The fixed half of a drone's outrunner motor carries the stator outside and the shaft's bearings inside. Heights are in mm from its mounting face.

- Mounting: four M3 screws from below on a 32 circle, reaching 6 in.
- Bearings: two 698 (8 x 19 x 6), the lower one from 2 to 8, the upper from 32.5 to 38.5. The shaft clamps their inner rings, so the outer rings need shoulders between them, facing away from each other.
- Stator: bore 24, from 20 to 35, bonded on; its windings reach down to 16.5, out to 60 diameter.
- Rotor: a turning ring of 67 diameter begins at 18.5; its roof is at 43.3.
- Three phase leads of 3.2 come up 17.5 from the axis, in a nylon liner that is 17.6 x 6.6 outside and reaches up to 7.
- Load: 62 N thrust either way, 2.0 N·m torque, 4,400 rpm.
- The windings are cooled by air alone.
- 600 a year.

Everything here depends on one axis, so it is a turned part, in 6061 for weight and heat. The central column has a bearing seat at each end, 30.5 mm between centres, with a 16.5 mm bore between them whose ends are the shoulders. At the upper seat the wall is 2.5 mm.

The stator slides over the column's 24 mm upper part and lands on a step at 20 mm. Torque puts 2.0/0.012 = 167 N on a bond of 1,130 mm², only 0.15 MPa, so glue is enough.

The floor is 7 mm thick, which gives the 6 mm screws full thread. From a 46 mm foot the outside flares to 67 mm, and a rim 1.2 thick rises to 18 mm, 0.5 short of the turning ring, to shield the windings. The floor has four 18 x 7 slots, one of which passes the leads; the motor plate covers the other three, which only save weight. For air, the rim has two rows of twelve vents, cut by a small saw on the mill.

CAD program (build123d, mm):

```python
"""Motor base."""

import math
from functools import cache
from build123d import *

PHASE_X = 17.5
LEAD_SLOT = (18, 7)
MOTOR_R, FOOT_R, FOOT, RIM_FROM, RIM_TO, RIM_WALL = 33.5, 23, 4, 8, 18, 1.2
BASE_VENTS = (12, (11.7, 14.7), 1.7, 0)
VENT = 1.1
VENT_SAW = 16
BASE_FLOOR, BASE_STEP, BASE_STEP_R, COLUMN_R, STATOR_SEAT_R, COLUMN_TOP = 7, 9.5, 27, 13.5, 12, 38.5
STATOR_FROM = 20
BEARING_D = 19
BEARING_W = 6
LOW_BEARING = 2
MOTOR_PCD = 32
UP = (0, 0, 1)
STANDING = (Align.CENTER, Align.CENTER, Align.MIN)
CUT = Mode.SUBTRACT


def polar(r, angle, about=(0, 0)):
    return about[0] + r * math.cos(math.radians(angle)), about[1] + r * math.sin(math.radians(angle))


def ring(r, count, start=0):
    return [polar(r, start + k * 360 / count) for k in range(count)]


def level(points, z):
    return [(x, y, z) for x, y in points]


def profile(*points, mode=Mode.ADD):
    """In a sketch: a polygon; a third number rounds that corner."""
    with BuildSketch(mode=Mode.PRIVATE) as shape:
        Polygon(*(p[:2] for p in points), align=None)
        for x, y, radius in (p for p in points if len(p) > 2):
            fillet(shape.vertices().sort_by_distance((x, y, 0))[0], radius)
    add(shape.sketch, mode=mode)


def bore(points, way, d, depth, mode=CUT):
    with Locations(*(Plane(p, z_dir=way) for p in points)):
        Cylinder(d / 2, depth, align=STANDING, mode=mode)


def turned(points, mode=Mode.ADD):
    with BuildSketch(Plane.XZ) as section:
        profile(*points)
    revolve(section.sketch, Axis.Z, mode=mode)


MOTOR_HOLES = ring(MOTOR_PCD / 2, 4, 45)


def vents(count, rows, depth, sweep):
    """In a part: rows of slots, as a saw leaves them that goes in by depth and sweeps on round the rim."""
    r = MOTOR_R - depth + VENT_SAW / 2
    for z in rows:
        with BuildSketch(Plane.XY.offset(z - VENT / 2)) as cuts:
            for k in range(count):
                if sweep:
                    SlotArc(Edge.make_circle(r, Plane.XY, k * 360 / count - sweep / 2, k * 360 / count + sweep / 2), VENT_SAW)
                else:
                    with Locations(polar(r, k * 360 / count)):
                        Circle(VENT_SAW / 2)
        extrude(cuts.sketch, VENT, mode=CUT)


SEAT_R, WAIST_R = BEARING_D / 2 - 0.005, BEARING_D / 2 - 1.25  # M7 seats for the bearings
BASE_OUTSIDE = [(FOOT_R, 0), (FOOT_R, FOOT), (MOTOR_R, RIM_FROM), (MOTOR_R, RIM_TO)]
BASE_COLUMN = [(COLUMN_R, STATOR_FROM), (STATOR_SEAT_R - 0.02, STATOR_FROM), (STATOR_SEAT_R - 0.02, COLUMN_TOP - 0.5), (STATOR_SEAT_R - 0.52, COLUMN_TOP)]
BASE_BORE = [(SEAT_R + 0.3, COLUMN_TOP), (SEAT_R, COLUMN_TOP - 0.3), (SEAT_R, COLUMN_TOP - BEARING_W), (WAIST_R, COLUMN_TOP - BEARING_W),
             (WAIST_R, LOW_BEARING + BEARING_W), (SEAT_R, LOW_BEARING + BEARING_W), (SEAT_R, 0.5), (SEAT_R + 0.5, 0)]


@cache
def make_motor_base():
    with BuildPart() as base:
        turned(BASE_OUTSIDE + [(MOTOR_R - RIM_WALL, RIM_TO), (MOTOR_R - RIM_WALL, BASE_STEP), (BASE_STEP_R, BASE_STEP), (BASE_STEP_R, BASE_FLOOR), (COLUMN_R, BASE_FLOOR)] + BASE_COLUMN + BASE_BORE)
        with BuildSketch():
            with PolarLocations(PHASE_X, 4):
                SlotOverall(*LEAD_SLOT, rotation=90)
        extrude(amount=BASE_FLOOR, mode=CUT)
        bore(level(MOTOR_HOLES, 0), UP, 3, BASE_FLOOR)
        vents(*BASE_VENTS)
    return base.part


result = make_motor_base()
```
